This is the fixed body of a small air slide: cylinder and guide rail in one. We need 2,000 a year. The datum is the middle of its base, x along, z up.

- Machine: M5 from below or M4 cap screws from above at x ±30, y ±12; 3 mm dowels at x ±15, y 12.
- Piston: for a 12 mm bore at z 8.5, seals 64 apart, stroke ±12.5 plus 1.5 overtravel. A 3.9 mm pin drives the table above.
- Carriage: 3 mm balls at y ±7.8, z 13.5; channel 16.2 wide, roof at z 17.3, legs down to z 10. Retaining wires, 0.4 mm, run at y ±6.
- End plates: 89 apart, sockets 14.5 x 2.5 deep with an O-ring, M3 screws at y ±9.5, z 4.5.
- Switch rail against y -15.75: M3 at x ±21.25, z 5; vacuum at x 0, z 5.

Clean room, 0.7 MPa, 1.7 kg payload.

Balls and seals run on the same piece, so it needs hard raceways and a fine bore without rust. I mill 420 stainless soft, harden it, then grind and hone.

The section is an inverted T. The 15 mm head fits the carriage's channel and the 31.5 mm foot takes the screws. The bore leaves 2.5 mm below and above it, and about 1.25 mm beside the reliefs for the wires.

The slot is 32.2 x 4.6 mm. The pin keeps 1.65 mm at the end of the stroke and 0.15 mm after overtravel, and the seals stay more than 1 mm beyond the slot, so it never holds pressure.

A 14.44 mm spigot at each end carries the bore into the end plate, centres the plate and presses its O-ring. Lead-ins protect the seals. Notches 4.2 mm deep put the M4 heads at z 9.3, below the carriage. The raceways flare over their last 1.5 mm, so balls take up load gradually.

CAD program (CadQuery, mm):

```python
"""Rail."""

import math
import cadquery as cq

WIDTH = 31.5  # rail foot, table, covers and end plates
EDGE = 0.3  # broken edges and lead-ins
SINK, SMALL_SINK = 0.2, 0.1  # countersinks of threads and dowel holes; the small one eases the spigots' outer rims
PITCH = {2: 0.4, 2.5: 0.45, 3: 0.5, 4: 0.7, 5: 0.8, 6: 0.5}  # ISO metric coarse; M6 is the drive pin's fine thread
DRILL_POINT = 140
BALL_D = 3  # picked in steps of 1 micron for a light preload
BALL_Y, BALL_Z = 7.8, 13.5  # the loaded row
RACE_R, CONTACT_ANGLE = 1.6, 45  # gothic arches: each ball bears at four points
RUN_IN_D, RUN_IN_L = 3.4, 1.5  # each raceway flares at both ends, so a ball takes up its preload gradually
RELIEF_W, RELIEF_Y = 0.8, 5.6  # room for the retainer in the rail's groove
RAIL_L, RAIL_H, HEAD_W, FOOT_H = 89, 17, 15, 9.5
HEAD_CHAMFER, ROOT_R = 0.4, 0.5
BORE_D, BORE_Z = 12, 8.5  # height
SPIGOT_D, SPIGOT_L, SPIGOT_ROOT_R = 14.44, 2.5, 0.25  # the barrel runs on into each end plate, centres it and bears on its O-ring
LEAD_ANGLE = 30  # of the lead-ins for seals, and for wipers on the head's top
LEAD_L = EDGE / math.tan(math.radians(LEAD_ANGLE))
SLOT_L, SLOT_W = 32.2, 4.6
MOUNT_X, MOUNT_Y, MOUNT_M = 30, 12, 5  # M5 from below, or M4 screws from above
NOTCH_W, NOTCH_DEPTH = 7.4, 4.2  # for ISO 4762 M4 heads
BASE_DOWEL_X = 15
DOWEL_D, DOWEL_SLOT_L, DOWEL_DEPTH = 3, 4, 3  # H9, for ISO 2338 pins
RAIL_THREAD, RAIL_DRILL = 5.5, 7  # depths of its M3 holes
PLATE_SCREW_Y = 9.5
PLATE_SCREW_Z = 4.5
TRACK_SCREW_X = 21.25
TRACK_HOLE_Z = 5
VACUUM_D = 2.5
VACUUM_DEPTH = 14
SIDES = (-1, 1)


def turned(points):
    """A solid of revolution about Z through (radius, z)."""
    return cq.Workplane("XZ").polyline(points).close().revolve(360, (0, 0, 0), (0, 1, 0)).val()


def drilled(d, depth):
    """A blind hole down from z = 0, with the drill's point."""
    point = d / 2 / math.tan(math.radians(DRILL_POINT / 2))
    return turned([(0, 0), (0, -depth - point), (d / 2, -depth), (d / 2, 0)])


def tapped(m, thread, depth, sink=SINK):
    """A blind, countersunk thread down from z = 0."""
    core = (m - PITCH[m]) / 2
    point = core / math.tan(math.radians(DRILL_POINT / 2))
    return turned([(0, 0), (0, -depth - point), (core, -depth), (core, -thread), (m / 2, -thread), (m / 2, -sink), (m / 2 + sink, 0)])


def dowel_hole(x, y, length=DOWEL_D):
    """A hole or a slot along x, up from z = 0, with a lead-in."""

    def profile(grow):
        plane = cq.Workplane("XY", origin=(x, y, 0))
        if length > DOWEL_D:
            return plane.slot2D(length + grow, DOWEL_D + grow)
        return plane.circle((DOWEL_D + grow) / 2)

    return profile(0).extrude(DOWEL_DEPTH).union(profile(2 * SINK).extrude(SINK, taper=45))


def raceways(length):
    """The gothic arches beside both ball rows."""
    shift, angle = RACE_R - BALL_D / 2, math.radians(CONTACT_ANGLE)
    y = BALL_Y + shift * math.cos(angle)
    lower, upper = [
        cq.Workplane("YZ", origin=(0, 0, BALL_Z + s * shift * math.sin(angle)))
        .pushPoints([(-y, 0), (y, 0)])
        .circle(RACE_R)
        .extrude(length / 2, both=True)
        for s in SIDES
    ]
    return lower.intersect(upper)


def near_side(x, y, z):
    """A place on a face that looks toward -y."""
    return cq.Location(cq.Plane(origin=(x, y, z), xDir=(1, 0, 0), normal=(0, -1, 0)))


def end_face(side, x, y=0, z=0):
    """A place on a face that looks toward one end; its own y is the height."""
    return cq.Location(cq.Plane(origin=(side * x, y, z), xDir=(0, side, 0), normal=(side, 0, 0)))


end, flank, spigot = RAIL_L / 2, HEAD_W / 2, SPIGOT_D / 2
CORNERS = [(s, t) for s in SIDES for t in SIDES]

head = (
    cq.Workplane("XY")
    .box(RAIL_L, HEAD_W, RAIL_H, centered=(True, True, False))
    .edges("|X and >Z")
    .chamfer(HEAD_CHAMFER)
)
rail = (
    cq.Workplane("XY")
    .box(RAIL_L, WIDTH, FOOT_H, centered=(True, True, False))
    .edges("|X")
    .chamfer(EDGE)
    .union(head)
    .edges(cq.selectors.BoxSelector((-1, -flank - 0.1, FOOT_H - 0.1), (1, flank + 0.1, FOOT_H + 0.1)))
    .fillet(ROOT_R)
    .cut(raceways(RAIL_L))
    .cut(cq.Workplane("YZ", origin=(0, 0, BORE_Z)).circle(BORE_D / 2).extrude(end, both=True))
)

# Lead-ins for the balls, and for the wipers on the head's flanks and top
run_in = turned([(0, 0), (RUN_IN_D / 2, 0), (BALL_D / 2, -RUN_IN_L), (0, -RUN_IN_L)])
for s, t in CORNERS:
    rail = rail.cut(run_in.moved(end_face(s, end, t * BALL_Y, BALL_Z)))
    rail = rail.cut(
        cq.Workplane("XY", origin=(0, 0, FOOT_H + ROOT_R))
        .polyline([(s * end, t * (flank - EDGE)), (s * end, t * flank), (s * (end - RUN_IN_L), t * flank)])
        .close()
        .extrude(RAIL_H)
    )
for s in SIDES:
    rail = rail.cut(
        cq.Workplane("XZ")
        .polyline([(s * end, RAIL_H - EDGE), (s * end, RAIL_H), (s * (end - LEAD_L), RAIL_H)])
        .close()
        .extrude(flank, both=True)
    )

# The foot's corners are broken where they meet the end plates
rail = rail.cut(cq.Workplane("XY").rarray(RAIL_L, WIDTH, 2, 2).polygon(4, 2 * EDGE).extrude(FOOT_H))

# Spigots, with lead-ins for the piston seals, and the end plates' threads
barrel = (
    cq.Workplane("XZ")
    .moveTo(BORE_D / 2, -EDGE)
    .lineTo(flank, -EDGE)
    .lineTo(flank, 0)
    .lineTo(spigot + SPIGOT_ROOT_R, 0)
    .tangentArcPoint((spigot, SPIGOT_ROOT_R), relative=False)
    .lineTo(spigot, SPIGOT_L - LEAD_L)
    .lineTo(spigot - SMALL_SINK, SPIGOT_L)
    .lineTo(BORE_D / 2 + EDGE, SPIGOT_L)
    .lineTo(BORE_D / 2, SPIGOT_L - LEAD_L)
    .close()
    .revolve(360, (0, 0, 0), (0, 1, 0))
    .val()
)
for s in SIDES:
    rail = rail.union(cq.Workplane(obj=barrel.moved(end_face(s, end, 0, BORE_Z))))
screw_hole = tapped(3, RAIL_THREAD, RAIL_DRILL)
for s, t in CORNERS:
    rail = rail.cut(screw_hole.moved(end_face(s, end, t * PLATE_SCREW_Y, PLATE_SCREW_Z)))

# Reliefs for the ball retainers
rail = rail.cut(
    cq.Workplane("XY", origin=(0, 0, BALL_Z))
    .pushPoints([(0, s * BALL_Y) for s in SIDES])
    .box(RAIL_L + 2 * SPIGOT_L, 2 * (BALL_Y - RELIEF_Y), RELIEF_W)
)

# Slot for the drive pin
top = (0, 0, RAIL_H)
rail = rail.cut(cq.Workplane("XY", origin=top).slot2D(SLOT_L, SLOT_W).extrude(BORE_Z - RAIL_H))
rail = rail.cut(cq.Workplane("XY", origin=top).slot2D(SLOT_L + 2 * EDGE, SLOT_W + 2 * EDGE).extrude(-EDGE, taper=45))

# Mounting threads, under notches that are open to the side
rail = rail.cut(
    cq.Workplane("XY", origin=(0, 0, FOOT_H))
    .rarray(2 * MOUNT_X, 2 * MOUNT_Y + NOTCH_W, 2, 2)
    .slot2D(2 * NOTCH_W, NOTCH_W, 90)
    .extrude(-NOTCH_DEPTH)
)
mount = turned([(0, 0), (MOUNT_M / 2 + SINK, 0), (MOUNT_M / 2, SINK), (MOUNT_M / 2, FOOT_H), (0, FOOT_H)])
for s, t in CORNERS:
    rail = rail.cut(mount.moved(cq.Location((s * MOUNT_X, t * MOUNT_Y, 0))))
for x, length in ((BASE_DOWEL_X, DOWEL_D), (-BASE_DOWEL_X, DOWEL_SLOT_L)):
    rail = rail.cut(dowel_hole(x, MOUNT_Y, length))

# Switch rail threads, and the vacuum passage into the bore between the seals
for s in SIDES:
    rail = rail.cut(screw_hole.moved(near_side(s * TRACK_SCREW_X, -WIDTH / 2, TRACK_HOLE_Z)))
rail = rail.cut(drilled(VACUUM_D, VACUUM_DEPTH).moved(near_side(0, -WIDTH / 2, TRACK_HOLE_Z)))

result = rail
```
